- Carries a robot joint's torque from its gear into the next link. Datum: the gear's output face, z = 0, z outward.
- Gear: ground outside 85 mm; twelve M4 threads on a 77 mm circle, from 0°.
- Next link: flat face at z = 10 in a 113 mm recess. Twelve M5 hexagon screws stay in it, on a 100 mm circle from 15°: 9.24 mm over corners, 9 mm washers, 15 mm of shank, of which 7.5 mm must stay in the link. Their heads must pass this part, then be tightened from the side at 5.5 kN.
- An M4 locating screw comes in radially at 0°, z = 7.9, and ends 55 mm from the axis.
- A 30 mm shaft spins inside, up to z = 6, with a 37 × 4 mm lip seal from z = 1.5.
- A 56 × 2.5 mm hub lies flush in the outer face, on three M3 screws on a 46 mm circle.
- 204 N m peak torque, about 120 N m of tilt.
- 1,800 a year.

The screw heads have to pass and then hold, so the rim has twelve keyholes: 9.6 mm openings that lead through 10° into 5.5 mm slots. The rim is 7.5 mm thick, which leaves the other 7.5 mm of each shank in the link.

A slot leaves about 29 mm² under each washer, so 5.5 kN presses 190 MPa. In 6061 that is a margin of 1.4 against yield; in 7075-T6 it is over 2, so I take 7075.

The part is turned, then milled and drilled. A thin skirt, bored 85.02 mm over 2.5 mm of length, centres it on the gear's ground outside. The M4 heads sink 4.2 mm, below the face that meets the link. At 3.75 kN each, these twelve screws hold 12 × 3,750 × 0.15 × 0.0385 = 260 N m by friction, over the 204 N m peak.

The seal's seat and the hub's recess are turned about the same axis. A notch in the rim at 0° takes the locating screw.

The model, in CadQuery:

```python
"""Large output flange. Z points outward as in the brief, but the gear's output face lies at z = 64 here, not at 0."""

import math
import cadquery as cq

PITCH = {2: 0.4, 2.5: 0.45, 3: 0.5, 4: 0.7, 5: 0.8, 6: 1, 8: 1.25}  # ISO 261 coarse
TAP_DRILL = {2: 1.6, 2.5: 2.05, 3: 2.5, 4: 3.3, 5: 4.2, 6: 5, 8: 6.8}
CLEARANCE = {2: 2.4, 2.5: 2.9, 3: 3.4, 4: 4.5, 5: 5.5, 6: 6.6, 8: 9}  # ISO 273 medium
COUNTERBORE = {3: 6, 4: 7.5, 5: 9, 6: 10.5, 8: 14}
DRILL_POINT = 140
LEAD_IN = 0.4  # chamfer on pilots, bores and shaft ends
RECESS_PLAY = 0.1  # play on the diameter, in the wide recess of a port
CLOSE_PLAY = 0.02  # the same, on the output flange's pilot and in a bonded bearing seat: H6/h5, fine-turned to a gauge


class Module:
    """A joint module. Z is its axis and points to the output; the side port's axis is X. Each size is given as (large, small)."""

    def __init__(J, column):
        pick = lambda *both: both[column]

        # twist-lock coupling between a port and an output flange
        J.face, J.flange_d, J.flange_thick = pick(74, 59), pick(113, 70), pick(7.5, 5)
        J.coupling_pcd, J.coupling_n, J.coupling_m = pick(100, 61), pick(12, 8), pick(5, 3)
        J.coupling_angles = [360 / J.coupling_n * (k + 0.5) for k in range(J.coupling_n)]
        J.keyhole, J.twist = pick(9.6, 6.8), pick(10, 13)
        J.locator_m = pick(4, 2.5)
        J.notch_r, J.notch_wide, J.notch_deep = pick(56, 34.3), J.locator_m + 0.1, J.locator_m + 0.4  # the notch that the locating screw enters

        # strain wave gear, hat type, with its crossed roller bearing: sizes 25 and 14
        J.spline_face, J.spline_d = pick(64, 50), pick(85, 50)
        J.gear_m, J.gear_n = pick(4, 3), pick(12, 8)
        J.out_pcd, J.out_seat = pick(77, 44), J.face - 4.2
        J.skirt_d, J.skirt_long = J.spline_d + 2.4, 2.5  # the output flange is centred on the circular spline's ground outside

        # rotor shaft, its bearings and seal
        J.shaft_end = pick(30, 17)
        J.seal_od, J.seal_wide = pick(37, 23), pick(4, 3)
        J.seal_z = J.spline_face + pick(1.5, 1)

        # cable tube
        J.hub_d, J.hub_thick, J.hub_pcd, J.hub_m, J.hub_screw = pick(56, 36), pick(2.5, 2), pick(46, 29), pick(3, 2.5), 6


LARGE = Module(0)
sin, cos, tan = (lambda a, f=f: f(math.radians(a)) for f in (math.sin, math.cos, math.tan))


def polar(r, angle):
    return r * cos(angle), r * sin(angle)


def half_section(*corners):
    """The outline of a round piece through (diameter, z); a third number chamfers that corner."""
    points = [cq.Vector(c[0] / 2, c[1], 0) for c in corners]
    outline = []
    for k, corner in enumerate(corners):
        here, beside = points[k], (points[k - 1], points[(k + 1) % len(points)])
        outline += [here + (p - here).normalized() * corner[2] for p in beside] if len(corner) > 2 else [here]
    return cq.Workplane("XZ").polyline([(p.x, p.y) for p in outline]).close()


def tap_depths(m, screw):
    """Thread and drill depth for a screw that reaches so far in."""
    thread = round(screw + 1.5 * PITCH[m] + 0.05, 1)
    return thread, round(thread + 1.5 * PITCH[m] + 0.1, 1)


def point(d):
    return d / 2 / tan(DRILL_POINT / 2)


def tapped_hole(m, screw):
    """A blind tapped hole with its mouth on z = 0."""
    thread, drill = tap_depths(m, screw)
    core = TAP_DRILL[m]
    section = half_section((0, 0), (m, 0), (m, -thread), (core, -thread), (core, -drill), (0, -drill - point(core)))
    return section.revolve(360, (0, 0, 0), (0, 1, 0))


def keyholes(J, z):
    """The heads pass the round openings; a twist brings the shanks into the slots."""
    r, half = J.coupling_pcd / 2, CLEARANCE[J.coupling_m] / 2
    slots = cq.Workplane("XY", origin=(0, 0, z))
    for angle in J.coupling_angles:
        middle, end = angle + J.twist / 2, angle + J.twist
        x, y = polar(r, angle)
        slots = (
            slots.moveTo(*polar(r + half, angle))
            .threePointArc(polar(r + half, middle), polar(r + half, end))
            .lineTo(*polar(r - half, end))
            .threePointArc(polar(r - half, middle), polar(r - half, angle))
            .threePointArc((x + half * sin(angle), y - half * cos(angle)), polar(r + half, angle))
            .close()
        )
    openings = (
        cq.Workplane("XY", origin=(0, 0, z))
        .polarArray(r, J.coupling_angles[0] + J.twist, 360, J.coupling_n)
        .circle(J.keyhole / 2)
        .extrude(J.flange_thick)
    )
    return slots.extrude(J.flange_thick).union(openings)


def make_output_flange(J):
    rim, back, hub_seat = J.flange_d - RECESS_PLAY, J.face - J.flange_thick, J.face - J.hub_thick
    pilot, rear = J.spline_d + CLOSE_PLAY, J.spline_face - J.skirt_long
    section = half_section(
        (J.hub_d, J.face, LEAD_IN), (rim, J.face, LEAD_IN), (rim, back, LEAD_IN), (J.skirt_d, back),
        (J.skirt_d, rear, 0.2), (pilot, rear, LEAD_IN), (pilot, J.spline_face),
        (J.seal_od + 4, J.spline_face), (J.seal_od + 4, J.seal_z - 0.5), (J.seal_od, J.seal_z - 0.5, LEAD_IN),
        (J.seal_od, J.seal_z + J.seal_wide), (J.shaft_end + 2, J.seal_z + J.seal_wide),
        (J.shaft_end + 2, hub_seat), (J.hub_d, hub_seat),
    )
    reach = 30  # a round-ended slot that runs outward from notch_r
    hole = tapped_hole(J.hub_m, J.hub_screw - J.hub_thick).val()
    return (
        section.revolve(360, (0, 0, 0), (0, 1, 0))
        .cut(keyholes(J, back))
        .copyWorkplane(cq.Workplane("XY", origin=(0, 0, J.face)))
        .moveTo(J.notch_r + reach / 2, 0)
        .slot2D(reach + J.notch_wide, J.notch_wide)
        .cutBlind(-J.notch_deep)
        .polarArray(J.out_pcd / 2, 0, 360, J.gear_n)
        .cboreHole(CLEARANCE[J.gear_m], COUNTERBORE[J.gear_m], J.face - J.out_seat)
        .copyWorkplane(cq.Workplane("XY", origin=(0, 0, hub_seat)))
        .polarArray(J.hub_pcd / 2, 60, 360, 3)
        .cutEach(lambda place: hole.moved(place), True)
    )


result = make_output_flange(LARGE)
```
